The power electronics of a driverless truck stand on top of its ballast, under the hood. One carrier holds them and a fan.

Datum: the front one of two M20 ballast rods, at the ballast's top. x runs rearwards, y inwards.

- Rods at x = 0 and 390, with nuts that may clamp the carrier.
- The ballast's top reaches from y = −102 to 102.
- Units, 4.6 kg in all, each on two M5 screws; footprints in mm: 202 × 140, 122 × 70, three of 88 × 60, 112 × 28, 92 × 55, two of 92 × 24, 68 × 36. The tallest is 70 high, with 8 mm studs.
- They face the traction motor, which swings from y = 202 inwards.
- Fan: 92 mm square, M4 screws 82.5 apart, at a hood grille that spans x = 90 to 216, up to 104 high.
- Hood inside: y = −105.
- 40 a year.

The ballast's top is narrow, so the units go on an upright wall. Their footprints add up to 0.068 m²; a wall of 475 × 270 mm offers 0.128 m² and leaves room for cables.

The carrier is a channel, laser-cut from 5 mm S235, bent twice and zinc plated. The tall wall stands on the inner side, its face at y = 91, so the studs end at 169, clear of the motor. The low wall on the outer side is 118 mm high. It holds the fan before the grille, behind an 84 mm opening. Holes need two thicknesses of flat sheet, 10 mm, beside a bend, or bending pulls them out of shape. The fan's two lower screw holes begin 12 mm above the bend and the opening 13 mm; with the fan 8 mm lower it would be only 4 and 5 mm. The opening ends at a height of 107, 3 mm above the grille, which hides about 1% of its area.

At 5 mm thickness an M5 thread is as long as its diameter, so the units screw straight into the sheet and no nuts are needed behind the wall. The inner bend radius equals the thickness.

Two 22 mm holes in the foot drop over the rods, and the ballast's own nuts clamp it.

CAD program (build123d, mm):

```python
"""Electrical plate.

The front rod, at the ballast's top, is at x = 200, y = -326, z = 0 here; y runs inwards.
The heights listed below count from the ground under the truck, 515 under the ballast's top.
"""

import math
from build123d import *

FLOOR_Z = 45
FLOOR_T = 20
SLAB_Y = (224, 428)
SLAB_T = 150
SLABS = 3
ROD_X = (200, 590)
TRAY_X, TRAY_Y, TRAY_TOP, TRAY_LIP, SHEET_T = (165, 640), (-412, -240), 785, 633, 5  # the electrical plate
FAN_AT, FAN, FAN_PITCH = (330, 580), (92, 25), 82.5  # so high that its holes begin two thicknesses above the bend
PLATE_UNITS = {"Traction inverter": ((275, 700), (170, 140, 70)), "Steering drive": ((445, 735), (90, 70, 40)), "Main contactor": ((460, 590), (56, 60, 64)),
               "Pump contactor": ((580, 590), (56, 60, 64)), "Main fuse": ((470, 660), (80, 28, 32)), "Negative bar": ((584, 715), (60, 55, 26)),
               "Steering fuse": ((345, 598), (60, 24, 28)), "Control fuse": ((345, 560), (60, 24, 28)), "Second contactor": ((584, 654), (56, 60, 64)), "Key relay": ((255, 590), (36, 36, 30))}
UNIT_EAR = 9
CLEAR = {3: 3.4, 4: 4.5, 5: 5.5, 6: 6.6, 8: 9, 10: 11, 12: 13.5, 16: 17.5, 20: 22}
UP = (0, 0, 1)
AFT = (1, 0, 0)
FAR = (0, 1, 0)
SIDES, CUT = (-1, 1), Mode.SUBTRACT
ON = (Align.CENTER, Align.CENTER, Align.MIN)
FLOOR_TOP = FLOOR_Z + FLOOR_T
BALLAST_TOP = FLOOR_TOP + SLABS * SLAB_T
ROD_Y = sum(SLAB_Y) / 2


def corners(length, width, centre=(0, 0)):
    return [(centre[0] + a * length / 2, centre[1] + b * width / 2) for a in SIDES for b in SIDES]


def nearest(sketch, *points):
    return [min(sketch.vertices(), key=lambda v: math.hypot(v.X - x, v.Y - y)) for x, y in points]


def aim(point, way=UP, x=None):
    """A place whose z points the given way."""
    return Plane(point, x_dir=x or (FAR if abs(way[0]) > 0.9 else AFT), z_dir=way).location


def outline(points, mode=Mode.ADD):
    turn = sum(a[0] * b[1] - b[0] * a[1] for a, b in zip(points, [*points[1:], points[0]]))
    Polygon(*(points if turn > 0 else points[::-1]), align=None, mode=mode)


def pegs(d, length, places, mode=Mode.ADD):
    with Locations(*places):
        Cylinder(d / 2, length, align=ON, mode=mode)


def unit_screws(centre, size, across):
    """The two screws of a boxed unit, on its first axis or its second."""
    reach = size[0] / 2 + UNIT_EAR
    return [(centre[0], centre[1] + s * reach) if across else (centre[0] + s * reach, centre[1]) for s in SIDES]


def channel_holes():
    """The electrical plate's holes, as (wall, x, height or y, diameter)."""
    units = [("tall", x, z, 5) for centre, size in PLATE_UNITS.values() for x, z in unit_screws(centre, size, False)]
    fan = [("low", *FAN_AT, FAN[0] - 8), *[("low", x, z, 4) for x, z in corners(FAN_PITCH, FAN_PITCH, FAN_AT)]]
    return [*units, *fan, *[("foot", x, -ROD_Y, CLEAR[20]) for x in ROD_X]]


(out, inner), t = TRAY_Y, SHEET_T
with BuildPart() as plate:
    with BuildSketch(Plane.YZ.offset(TRAY_X[0])) as section:
        outline([(out - t, TRAY_LIP - BALLAST_TOP), (out - t, 0), (inner + t, 0), (inner + t, TRAY_TOP - BALLAST_TOP), (inner, TRAY_TOP - BALLAST_TOP), (inner, t), (out, t), (out, TRAY_LIP - BALLAST_TOP)])
        fillet(nearest(section, (out, t), (inner, t)), t)
        fillet(nearest(section, (out - t, 0), (inner + t, 0)), 2 * t)
    extrude(amount=TRAY_X[1] - TRAY_X[0])
    for wall, x, v, d in channel_holes():
        pegs(d, t, [Pos(x, v, 0) if wall == "foot" else aim((x, inner if wall == "tall" else out - t, v - BALLAST_TOP), FAR)], CUT)

result = plate.part
```
